Design the hollow motor shaft for the base joint of a robot arm, 300 a year. It turns at about 3200 rpm, carries 4 N m at peak, and takes up to 380 N of thrust either way from the gear.

Stations run from the rear face of the front bearing, plus toward the gear:

- Bearings, 30 bore and 7 wide: 0 to +7, floating, and −38 to −31, which locates the shaft.
- Rotor sleeve, bore 33.05: −20.5 to −5.5, fitted from the rear.
- Gear's wave generator, bore 30 with one flat, 14.42 from the axis: +25 to +40, held both ways, centred within 0.01.
- Brake hub, bore 30 with a flat, also 14.42 from the axis, fitted from the rear: −47.5 to −40.
- Encoder hub, bore 29 and 5 deep, seated on the shaft's end at −56.8.
- Lip seals: one for a 30 shaft at +9 to +13, one for a 26 shaft at +44 to +48. The second is pushed on blind, and the bore round the shaft narrows at +50.

A cable sleeve, 19.8 across, passes right through and turns slowly with the arm.

The shaft spins round a cable sleeve that turns only with the arm, so the bore is 23 and leaves 1.6 mm all round. I turn the shaft from C45, harden the seals' tracks, and grind them with all seats in one holding so that they run true.

Diameters step down both ways from a 36 mm collar, against which the rotor stops. The bearing seats are drawn at 30.012 and ground to k5, 30.002 to 30.011, for a light press. The generator's seat is 29.99, to keep its play at 0.01.

The rear bearing lies between a shoulder and a snap ring, and so takes the thrust both ways. Two more snap rings, in 29 mm grooves, hold the generator. Flats 0.6 mm deep drive generator and brake hub. The rear flat runs on to the shaft's end at −56.8, where the brake hub goes on: a fully round tail stands 14.495 from the axis, 0.075 mm too far for the hub's flat. The flat takes only 0.1 mm off the tail, and the rest of the round still centres the encoder hub.

In front of the generator the shaft drops to 25.96, below the flat, so the seal has a round track. The tip is a cone of about 20 degrees a side that opens the lip. It leaves only 0.6 mm of wall at the end, where no torque passes.

The part in build123d (millimetres):

```python
"""Rotor shaft large."""

import math
from collections import namedtuple
from dataclasses import dataclass, replace
from build123d import *

SLIP = 0.04  # comes off a pilot or spigot
CLOSE = 0.01  # the same, for each fit that centres a rigid wave generator in its gear, or an encoder on its shaft
LEAD_IN = 0.5
PITCH = {2: 0.4, 3: 0.5, 4: 0.7, 5: 0.8, 6: 1.0, 8: 1.25, 10: 1.5}
HEAD_D = {3: 5.5, 4: 7, 5: 8.5, 6: 10, 8: 13, 10: 16}
BEARING_W = 7
SEAL_W = 4
BEARING_GRIP = 0.012  # k5, ground
BRAKE_PILOT = 1.5
MOTOR_WALL, END_WINDING, WINDING_GAP = 7.5, 4, 1.5  # basic insulation of a 200 V drive, 2.5 kV impulse
SPIGOT_H = 2
SEAL_LEAD = (1.8, 2.5)
TIP_ROOM = 2  # behind the output's seal, for the shaft's lead-in
PLATE_T = 6.5
PLATE_SPIGOT = 4
MESH_SETBACK = 2.5
RING_OFFSET = 1
GENERATOR_HUB, GENERATOR_RECESS, SHAFT_FLAT = 7, 3.5, 0.6
BRAKE_HUB = (3.5, 11)
SENSOR_LAND = 1
SPLINE_SCREWS = 16
PCB_T = 1.6
SPACER_SHORT = 3
SPACER_ENCODER = 8
ENCODER_SHIM = 0.3  # under the board's spacers; chosen from 0.1 to 0.5 to suit the measured magnet ring, so that the air gap holds within 0.05
MAGNET_T = 2.7
ENCODER_CHIP_H = 0.9
ENCODER_AIR = 0.4
MAGNET_GAP = ENCODER_SHIM + SPACER_ENCODER - ENCODER_CHIP_H - ENCODER_AIR - MAGNET_T  # from the brake to the magnet ring
MAGNET_SEAT = 5
MAGNET_WEB = 1
LEAD_ANGLE, LEAD_WAY = 40, 6  # motor and brake leads pass the board at this angle from its screws
SnapRing = namedtuple("SnapRing", "groove groove_w t width")  # type SW, without lugs


@dataclass(frozen=True)
class Core:
    """What several sizes of drive share along the axis: diameters, and the brake's length."""
    name: str
    shaft: float
    shaft_bore: float
    bearing: float
    seal: float
    sleeve: float
    sleeve_bore: float
    brake: float
    brake_length: float
    brake_circle: float
    magnet: float
    board: float
    lead_circle: float
    pole_pairs: int
    pole_w: float
    snap: SnapRing

    post = property(lambda c: c.brake_circle / 2)
    brake_disc = property(lambda c: c.lead_circle - LEAD_WAY - 3)  # a wall stays between it and the motor's leads
    nose = property(lambda c: c.bearing + 6)
    tail = property(lambda c: c.shaft - 1)
    magnet_bore = property(lambda c: c.shaft - 1.5)
    master_track = property(lambda c: 2 * c.pole_pairs * c.pole_w / math.pi)


LARGE = Core("large", 30, 23, 42, 37, 20, 16, 76, 17, 64, 56, 84, 67, pole_pairs=64, pole_w=1.28, snap=SnapRing(29, 1.6, 1.5, 2.3))
SMALL = Core("small", 20, 15.5, 32, 26, 14, 11, 52, 14, 45, 34.5, 64, 43, pole_pairs=32, pole_w=1.5, snap=SnapRing(19.2, 1.3, 1.2, 1.75))
NECKS = {LARGE: replace(LARGE, name="neck", shaft=26, seal=34), SMALL: replace(SMALL, name="small neck", shaft=18, seal=24)}


@dataclass(frozen=True)
class Sensor:
    """A spoked torque sensor: its hub is bolted and pinned to the gear, its rim to the next link's web.
    The spokes are narrow and deep: torque bends them sideways, to between 0.3 and 1.4 mV/V at the drive's rated torque, and they are stiff against tilt."""
    name: str
    core: Core
    d: float
    t: float
    hub: float
    window: float
    spoke: float
    spoke_length: float
    spoke_slot: float
    hub_circle: float
    rim_circle: float
    screw: int
    dowel: int
    web: float
    hub_dowel: tuple

    opening = property(lambda s: s.rim_circle - HEAD_D[s.screw] - 4)
    spigot = property(lambda s: s.core.sleeve + 5)
    spoke_r = property(lambda s: (s.hub + s.window) / 2)
    hub_holes = property(lambda s: bolt_circle(s.hub_circle, 8))
    hub_dowels = property(lambda s: bolt_circle(s.hub - 9, 2))
    rim_holes = property(lambda s: bolt_circle(s.rim_circle, 8))
    dowel_hole = property(lambda s: [(s.rim_circle / 2, 0)])


SENSOR_LARGE = Sensor("large", LARGE, 122, 15, 76, 8, 6, 16, 6, 58, 109, 8, 4, 10, (5, 12))


@dataclass(frozen=True)
class Drive:
    """Hollow servo drive with a hat-type strain wave gear. z = 0 is its mounting face, +z its output. Drives of one kit share shaft and sleeve."""
    size: int
    sensor: Sensor
    kit: str
    d: float
    circle: float
    screw: int
    screws: int
    stator: float
    stator_length: float
    flange_t: float
    brim_t: float
    race: float
    race_w: float
    flex: float
    spline: float
    spline_w: float
    spline_circle: float
    output_t: float
    ratio: int

    core = property(lambda d: d.sensor.core)
    brake = property(lambda d: "large" if d.kit == "long" else d.kit)
    body = property(lambda d: d.stator + 2 * MOTOR_WALL)
    pilot = property(lambda d: d.body + 2)
    rotor = property(lambda d: max(round(0.62 * d.stator), d.core.bearing))  # the front bearing passes through the stator
    brim_bore = property(lambda d: d.circle - 2 * d.screw - 1)
    spline_bore = property(lambda d: d.flex + 3)
    holes = property(lambda d: bolt_circle(d.circle, d.screws))
    dowel_hole = property(lambda d: [(d.circle / 2, 0)])
    spline_holes = property(lambda d: bolt_circle(d.spline_circle, SPLINE_SCREWS))
    plate_holes = property(lambda d: bolt_circle(d.stator + MOTOR_WALL + 0.5, 4, 15))
    lead = property(lambda d: polar(d.stator / 2 - 4, 180 + LEAD_ANGLE))
    earth = property(lambda d: polar(d.body / 2 - 3.2, -LEAD_ANGLE))
    front = property(lambda d: NECKS[d.core])
    # Stations toward the output
    z_race = property(lambda d: d.flange_t + d.brim_t)
    z_pilot = property(lambda d: d.flange_t + d.brim_t - 0.8)
    z_spline = property(lambda d: d.z_race + d.race_w + RING_OFFSET)
    z_output = property(lambda d: d.z_spline + d.spline_w)
    z_sensor = property(lambda d: d.z_output + d.output_t + SENSOR_LAND)
    z_seal = property(lambda d: d.z_output - SPIGOT_H)
    z_tip = property(lambda d: d.z_seal + SEAL_W + TIP_ROOM - 0.5)
    z_link = property(lambda d: d.z_sensor + d.sensor.t)
    z_web = property(lambda d: d.z_link + d.sensor.web)
    z_generator = property(lambda d: (d.z_spline - GENERATOR_HUB, d.z_output - MESH_SETBACK - GENERATOR_RECESS))  # between its two snap rings
    z_neck = property(lambda d: d.z_generator[1] + GENERATOR_RECESS)
    # Stations toward the encoder
    z_wall = property(lambda d: -d.stator_length - 2 * WINDING_GAP)
    z_plate = property(lambda d: d.z_wall - PLATE_SPIGOT)
    z_brake = property(lambda d: d.z_plate - PLATE_T)
    z_bearing = property(lambda d: d.z_brake - BRAKE_PILOT)
    z_back = property(lambda d: d.z_brake - d.core.brake_length)
    z_magnet = property(lambda d: d.z_back - MAGNET_GAP)
    z_board = property(lambda d: d.z_back - ENCODER_SHIM - SPACER_ENCODER)
    z_bracket = property(lambda d: d.z_board - PCB_T - SPACER_SHORT)


Z_STACK = -WINDING_GAP - END_WINDING
DRIVE_32 = Drive(32, SENSOR_LARGE, "large", d=142, circle=132, screw=5, screws=12, stator=104, stator_length=23, flange_t=5, brim_t=4,
                 race=116, race_w=22, flex=82, spline=110, spline_w=14, spline_circle=100, output_t=12, ratio=160)
Z = Vector(0, 0, 1)


def polar(r, degrees):
    return r * math.cos(math.radians(degrees)), r * math.sin(math.radians(degrees))


def bolt_circle(d, count, start=None):
    start = 180 / count if start is None else start
    return [polar(d / 2, start + 360 * k / count) for k in range(count)]


def point(place, x=0, y=0, z=0):
    return (place * Pos(x, y, z)).position


def way(place, direction):
    return point(place, *direction) - place.position


def chamfered(profile):
    """A closed profile of (diameter, z) or (diameter, z, chamfer), as (radius, z) with the chamfers cut."""
    corners, out = [Vector(p[0] / 2, p[1]) for p in profile], []
    for k, (p, here) in enumerate(zip(profile, corners)):
        beside = (corners[k - 1], corners[(k + 1) % len(corners)])
        out += [here + (q - here).normalized() * p[2] for q in beside] if len(p) > 2 else [here]
    return [(v.X, v.Y) for v in out]


def turned(profile, at=Location(), mode=Mode.ADD):
    """Feature: the profile revolved about the z axis of at."""
    with BuildSketch(Plane.XZ) as section:
        Polygon(*chamfered(profile), align=None)
    revolve(section.sketch.moved(at), Axis(at.position, way(at, Z)), mode=mode)


def tube(bore, d, z0, z1):
    return [(bore, z0), (d, z0), (d, z1), (bore, z1)]


def raised(sketch, z0, z1, at=Location(), mode=Mode.ADD, taper=0):
    """Feature: a flat sketch extruded from z0 to z1 in the frame at."""
    extrude(sketch.moved(at * Pos(0, 0, z0)), z1 - z0, dir=way(at, Z), taper=taper, mode=mode)


def discs(points, d):
    with BuildSketch() as sketch:
        with Locations(*points):
            Circle(d / 2)
    return sketch.sketch


def pilot_drill(holes):
    """The drill before a tap or reamer, and how much deeper than that tool it goes in a blind hole."""
    return (holes.d - PITCH[holes.d], 2.5 * PITCH[holes.d]) if holes.kind == "tap" else (holes.d - 0.2, 0.5)


def drilled(patterns, at=Location(), mode=Mode.SUBTRACT):
    """Feature: patterns of holes along the z axis of at."""
    for holes in patterns:
        raised(discs(holes.points, holes.d), holes.start, holes.end, at, mode)
        if holes.blind:
            d, beyond = pilot_drill(holes)
            raised(discs(holes.points, d), holes.start, holes.end + math.copysign(beyond, holes.end - holes.start), at, mode)


def turned_piece(profile, holes=()):
    with BuildPart() as piece:
        turned(profile)
        drilled(holes)
    return piece.part


def shaft_flats(d):
    """From and to: the flats that drive the wave generator and the brake's hub. The rear one starts at the shaft's end, where that hub goes on."""
    return [(d.z_generator[0] - 0.3, d.z_neck + 1), (d.z_magnet + MAGNET_WEB, d.z_brake - BRAKE_HUB[0])]


def shaft_grooves(d):
    """Where each snap ring bears, and to which side of that it lies: behind the rear bearing, and on both sides of the wave generator."""
    return [(d.z_bearing, -1), (d.z_generator[0], -1), (d.z_generator[1], 1)]


def rotor_shaft_blank(d, stock=0):
    """stock stands on the diameters that are ground. The tip is a cone that opens the output's seal, from well inside its free lip."""
    c, end, shoulder, (lead, lead_length) = d.core, d.z_magnet + MAGNET_WEB, d.z_bearing + BEARING_W, SEAL_LEAD
    plain, seat, cam_seat, neck = c.shaft - SLIP + stock, c.shaft + BEARING_GRIP + stock, c.shaft - CLOSE + stock, d.front.shaft - SLIP + stock
    tail, step, rotor, collar = c.tail - CLOSE + stock, end + MAGNET_SEAT + 0.5, c.shaft + 3, c.shaft + 6
    return turned_piece([(c.shaft_bore, end), (tail, end, 0.3 + stock / 2), (tail, step), (plain, step + 0.5), (plain, d.z_bearing - 1), (seat, d.z_bearing),
                         (seat, shoulder), (rotor, shoulder, 0.3), (rotor, Z_STACK), (collar, Z_STACK), (collar, -WINDING_GAP), (rotor, 0), (seat, 0),
                         (seat, BEARING_W), (cam_seat, BEARING_W + 1), (cam_seat, d.z_neck, LEAD_IN), (neck, d.z_neck, 0.4), (neck, d.z_tip - lead_length),
                         (neck - lead, d.z_tip), (c.shaft_bore, d.z_tip)])


d = DRIVE_32

c = d.core
with BuildPart() as piece:
    add(rotor_shaft_blank(d))
    for z, side in shaft_grooves(d):
        turned(tube(c.snap.groove, c.shaft + 1, z, z + side * c.snap.groove_w), mode=Mode.SUBTRACT)
    for z0, z1 in shaft_flats(d):
        with Locations((c.shaft / 2 - SHAFT_FLAT, 0, z0)):
            Box(2, c.shaft, z1 - z0, align=(Align.MIN, Align.CENTER, Align.MIN), mode=Mode.SUBTRACT)

result = piece.part
```
